At each end of a transport robot a tray carries a 0.8 kg laser scanner, a control board and two corner lamp boards. Positions are given as distance from the centre line, then distance outward from the cross wall behind the tray.

Supports with M6 posts hold it at (±252, 19) and (±148, 104). The scanner takes M5 screws on an 80 mm square about (0, 93). The control board has M3 fixings on 72 × 62 mm about (−97, 113), and the lamp boards at (±217, 136) and (±258, 95). At the front end, two caster mounts, 82 mm square about (±200, 73), move up and down through the tray's level, each on a 35 mm wide rocker that reaches it through the wall at the same level. Cables rise along the wall over the middle 220 mm, in a strip 25 mm deep. The body's inside is at ±286 and 164 mm, with 61 mm corners. One tray should serve both ends; 50 a year.

The moving caster mounts rule out a plain rectangle. I leave a middle field for the scanner and control board, a narrow arm at each side, and a 34 mm strip along the outer edge that joins them. The two cut-outs are 86 mm wide and open towards the wall, so they clear the mounts by 2 mm at the sides and 5 mm at the outer end.

The tray is flat 3 mm aluminium 5052, laser-cut. It carries little more than a kilogram and is clamped at four posts, so it needs no folded edges, and the sheet is thick enough for pressed-in M3 standoffs under the boards.

It is 540 mm wide and ends 153 mm from the wall, with 45 mm corner radii inside the body's curve. In the middle its rear edge stays 28 mm off the wall for the cables; the side arms come to 5 mm. The fixing holes are cut in the same pass, and nothing is bent.

The part in CadQuery (millimetres):

```python
"""End tray. Lies over two casters, with a scanner, an interface board and two lamp boards.
The origin is the robot's centre, level with the tray's underside. The cross wall's outer face lies at y = -262, and -y points outward."""

import cadquery as cq

T_TRAY = 3.04
CLEAR = {3: 3.4, 4: 4.5, 5: 5.5, 6: 6.6, 8: 9}  # clearance holes, ISO 273 medium
STANDOFF_D = 4.2
BODY_W, BODY_L, CORNER_R = 576, 856, 63
SIDE_X, END_Y = BODY_W / 2, BODY_L / 2
CORNER_X, CORNER_Y = SIDE_X - CORNER_R, END_Y - CORNER_R
LEDGE_POSTS = [(-252, -281), (252, -281), (-148, -366), (148, -366)]
BULKHEAD_WINDOW = (220, 40, 73)
CASTER_X = 200
BRIDGE_OPENING = 86
END_TRAY = (540, -415, -290, -267)  # width, front edge, rear edge in the middle and at the sides
TRAY_CUT_Y = -381  # it is cut out over the casters as far as this
SCANNER_Y = -355
SCANNER_PITCH = 80
IO_HOLES = (72, 62)
IO_AT = (-97, -375)
LAMP_HOLES = [(-8, 33), (33, -8)]


def pair(x, y):
    return [(-x, y), (x, y)]


def mirrored(half):
    """A whole outline from its right half."""
    return [*half, *[(-x, y) for x, y in reversed(half)]]


def four(x, y):
    return pair(x, -y) + pair(x, y)


IO_STANDOFFS = [(IO_AT[0] + x, IO_AT[1] + y) for x, y in four(IO_HOLES[0] / 2, IO_HOLES[1] / 2)]
LAMP_STANDOFFS = [at for x, y in LAMP_HOLES for at in pair(CORNER_X + y, -CORNER_Y - x)]
SCANNER_SCREWS = [(x, SCANNER_Y + y) for x, y in four(SCANNER_PITCH / 2, SCANNER_PITCH / 2)]

width, front, middle, back = END_TRAY
half = [(width / 2, front), (width / 2, back), (BULKHEAD_WINDOW[0] / 2, back), (BULKHEAD_WINDOW[0] / 2, middle)]

tray = (
    cq.Workplane("XY")
    .polyline(mirrored(half))
    .close()
    .extrude(T_TRAY)
    .edges("|Z").filter(lambda e: abs(e.Center().y - middle) < 0.1).fillet(6)
    .edges("|Z and >Y").fillet(4)
    .edges("|Z and <Y").fillet(45)
)

caster_cuts = (
    cq.Workplane("XY")
    .pushPoints(pair(CASTER_X, TRAY_CUT_Y / 2))
    .rect(BRIDGE_OPENING, -TRAY_CUT_Y)
    .extrude(T_TRAY)
    .edges("|Z")
    .fillet(5)
)

result = (
    tray.cut(caster_cuts)
    .copyWorkplane(cq.Workplane("XY", origin=(0, 0, T_TRAY)))
    .pushPoints(LEDGE_POSTS)
    .hole(CLEAR[6])
    .pushPoints(SCANNER_SCREWS)
    .hole(CLEAR[5])
    .pushPoints(IO_STANDOFFS + LAMP_STANDOFFS)
    .hole(STANDOFF_D)
)
```
